We need 900 of these a year, three to a reducer. Each is a planet gear that rolls between a small driven sun and a fixed ring.

The sun has 15 teeth, module 1.5, pressure angle 20°, and a profile shift of +0.3, since so few teeth would otherwise be undercut. The ring has 93 teeth, a profile shift of −0.3, and its tooth roots 71.2 mm from the sun's axis. The planet's axis runs 40.5 mm from the sun's.

It turns on a fixed 12 mm pin, in a drawn-cup needle bearing of 12 × 18 × 16 mm that is pressed into it. Thrust washers of 26 mm diameter stand 16.2 mm apart, one at each end. 

At full speed it turns at about 1,000 rpm on its pin, in an oil bath. The worst load is a brake stop with 24 Nm on the sun, shared by three planets.

The ring and sun settle the teeth: (93 − 15) / 2 = 39. Since the sun is shifted by +0.3 and the centre distance is the unshifted 40.5 mm, the planet takes −0.3. It is then 60.6 mm over the tips and reaches 70.8 mm from the sun's axis, 0.4 mm short of the ring's tooth roots.

A brake stop puts 24 / 0.01125 / 3 = 711 N on each mesh. Over 16 mm of face and module 1.5 that is a nominal 30 N/mm², so wear decides the material, not bending. Hence 16MnCr5, turned from bar, hobbed and case hardened.

The width is 16 mm, as long as the needle bearing, with 0.2 mm of play between the washers. The bore is ground to 17.975 mm after hardening, because a drawn cup takes its roundness from its seat. About 18 mm of steel stand between bore and tooth roots.

The part in CadQuery (millimetres):

```python
"""First planet."""

import math
import cadquery as cq

LEAD_IN = 0.5
CUP_PRESS = 0.025              # off the bore that takes a drawn-cup needle bearing

# Spur gear, 20 deg pressure angle; backlash comes off the tooth.
MODULE, TEETH, SHIFT, BACKLASH = 1.5, 39, -0.3, 0.08
PITCH_D = MODULE * TEETH
TIP_D = MODULE * (TEETH + 2 + 2 * SHIFT)


def polar(r, angle):
    return r * math.cos(math.radians(angle)), r * math.sin(math.radians(angle))


NEEDLE_1 = (12, 18, 16)        # HK1216
PLANET_1_BORE = NEEDLE_1[1] - CUP_PRESS
PLANET_1_W = NEEDLE_1[2]


def flank(r):
    """Half the angle that a tooth spans at radius r, in degrees."""
    alpha = math.radians(20)
    at_r = math.acos(min(PITCH_D / 2 * math.cos(alpha) / r, 1))
    thick = MODULE * (math.pi / 2 + 2 * SHIFT * math.tan(alpha)) - BACKLASH
    return math.degrees(thick / PITCH_D + math.tan(alpha) - alpha - math.tan(at_r) + at_r)


def tooth():
    """One tooth on +X as (radius, angle): its foot, then three points of the involute."""
    middle = PITCH_D / 2 + SHIFT * MODULE
    root, top = middle - 1.25 * MODULE, middle + 1.05 * MODULE
    start = PITCH_D / 2 * math.cos(math.radians(20))
    return [(r, flank(r)) for r in (root, start, (start + top) / 2, top)]


def gear_outline():
    """The outline runs a little past the blank's tips."""
    points, step = tooth(), 360 / TEETH
    outline = cq.Workplane("XY")
    for k in range(TEETH):
        rise, fall = ([polar(r, k * step + side * a) for r, a in points] for side in (-1, 1))
        outline = outline.lineTo(*rise[0]) if k else outline.moveTo(*rise[0])
        outline = (
            outline.lineTo(*rise[1])
            .threePointArc(rise[2], rise[3])
            .lineTo(*fall[3])
            .threePointArc(fall[2], fall[1])
            .lineTo(*fall[0])
        )
    return outline.close()


blank = (
    cq.Workplane("XY")
    .circle(TIP_D / 2)
    .circle(PLANET_1_BORE / 2)
    .extrude(PLANET_1_W)
    .edges("%CIRCLE")
    .chamfer(LEAD_IN)
)

result = blank.intersect(gear_outline().extrude(PLANET_1_W))
```
